- Presses a read-write head toward a spinning disk with 15 to 30 mN, and lifts it off when parked.
- Datum: the mounting hole's axis, and the plane of this part's disk-side face at the mount.
- Mount: a welded plate 4.6 mm long, 4 mm wide, with a 1.88 mm hole.
- The head's gimbal is welded below. The load must reach it at one point, 9.5 mm out and 0.077 mm below the datum plane, and let it tilt.
- The disk is 0.325 mm below that plane.
- A parking ramp touches the part from 14.8 to 15.5 mm out and lifts it there by 0.28 mm. Two of these parts pass back to back through a 0.68 mm gap.
- Shocks of 40 g while flying.
- Needed: 12,000,000 a year.

The part must be soft at one place and stiff everywhere else. I stamp it from 0.05 mm hard 301 spring steel.

A 1.2 × 3.2 mm window, centred 3.3 mm out, leaves two legs 0.3 mm wide as the hinge. At 22 mN, 6.8 mm from their root, they see 0.022 × 6.8 / (0.6 × 0.05² / 6) = 600 MPa, and slightly more when parked, still well inside hard 301. The hinge is formed about 8° past its working angle to give that load, an estimate to be trimmed on test.

Beyond it, two edge rails bent up 75° keep the beam straight out to its tip at 15.5 mm. They are 0.26 mm high, so two parts take 0.52 of the 0.68 mm gap. The narrow tip is the lift tab.

A dimple 0.055 mm high with 0.15 mm radius touches the gimbal at 9.5 mm. The beam slopes down by 0.2°, which supplies the other 0.02 mm.

The part in OpenSCAD (millimetres):

```openscad
/*
Suspension. A spring hinge, and a beam whose two rails keep it straight out to the lift tab. It loads the slider through a round dimple.
Drawn at its working angle, with z away from the disk and the beam's lower face at z = 0. The mount, whose face is the brief's datum plane,
is therefore tilted by 0.2 degrees about the hinge, and lies 0.012 below z = 0 at the hole's axis.
*/

$fn = 96;
eps = 0.01;

HEAD_R = 35;
SWAGE_R = 25.5;
TAB_R = 41;
BEAM_T = 0.05;
SWAGE_D = 2;
HINGE_X = 3.3;
BEAM_SLOPE = 0.2;  // leaves the slider 0.02 over the disk for an air film of some nanometres
RAIL_ANGLE = 75;  // low enough for two tabs to pass back to back between the ramp's crests
RAIL_R = 0.2;
RAIL_LEG = 0.06;
DIMPLE_H = 0.055;
DIMPLE_R = 0.15;

HEAD_X = HEAD_R - SWAGE_R;
TAB_X = TAB_R - SWAGE_R;
RAIL_ROOT = [4.8, 1.35];
RAIL_TIP = [TAB_X, 0.15];

function reversed(points) = [for (i = [len(points) - 1 : -1 : 0]) points[i]];

// The leaf.
module beam_plan() {
    side = [[-2, 1.9], [4.4, 1.9], [4.4, 1.35], RAIL_ROOT, RAIL_TIP];
    difference() {
        polygon(concat([for (p = side) [p.x, -p.y]], reversed(side)));
        circle(d = SWAGE_D);
        translate([HINGE_X, 0])
            offset(r = 0.2) offset(delta = -0.2)
                square([1.2, 3.2], center = true);
    }
}

module leaf() {
    face = [[HINGE_X - 6, -6 * tan(BEAM_SLOPE)], [HINGE_X, 0], [TAB_X + 1, 0]];
    intersection() {
        rotate([90, 0, 0])
            linear_extrude(6, center = true)
                polygon(concat(face, [for (p = reversed(face)) [p.x, p.y + BEAM_T]]));
        linear_extrude(2, center = true)
            beam_plan();
    }
}

// A point of the rail's section, at an angle round the bend and then along the leg.
function rail_point(r, angle, leg = 0) =
    let (a = angle - 90)
    [r * cos(a) - leg * sin(a), RAIL_R + BEAM_T + r * sin(a) + leg * cos(a)];

module rail() {
    outer = RAIL_R + BEAM_T;
    along = RAIL_TIP - RAIL_ROOT;
    steps = ceil($fn * RAIL_ANGLE / 360);
    bend = [for (i = [0 : steps]) RAIL_ANGLE * i / steps];
    translate(RAIL_ROOT)
        rotate([90, 0, 90 + atan2(along.y, along.x)])
            linear_extrude(norm(along))
                polygon(concat(
                    [[-eps, 0]],  // reaches into the leaf
                    [for (a = bend) rail_point(outer, a)],
                    [rail_point(outer, RAIL_ANGLE, RAIL_LEG), rail_point(RAIL_R, RAIL_ANGLE, RAIL_LEG)],
                    [for (a = reversed(bend)) rail_point(RAIL_R, a)],
                    [[-eps, BEAM_T]]
                ));
}

// A cap of a sphere, with its rim at z = 0 and a short collar above it.
module dimple() {
    rim_angle = acos(1 - DIMPLE_H / DIMPLE_R);
    steps = ceil($fn * rim_angle / 360);
    arc = [for (i = [0 : steps])
        let (a = rim_angle * i / steps)
        [DIMPLE_R * sin(a), DIMPLE_R - DIMPLE_H - DIMPLE_R * cos(a)]];
    translate([HEAD_X, 0, 0])
        rotate_extrude()
            polygon(concat(arc, [[DIMPLE_R * sin(rim_angle), eps], [0, eps]]));
}

difference() {
    union() {
        leaf();
        rail();
        mirror([0, 1, 0]) rail();
        dimple();
    }
    translate([0, 0, BEAM_T]) dimple();
}
```
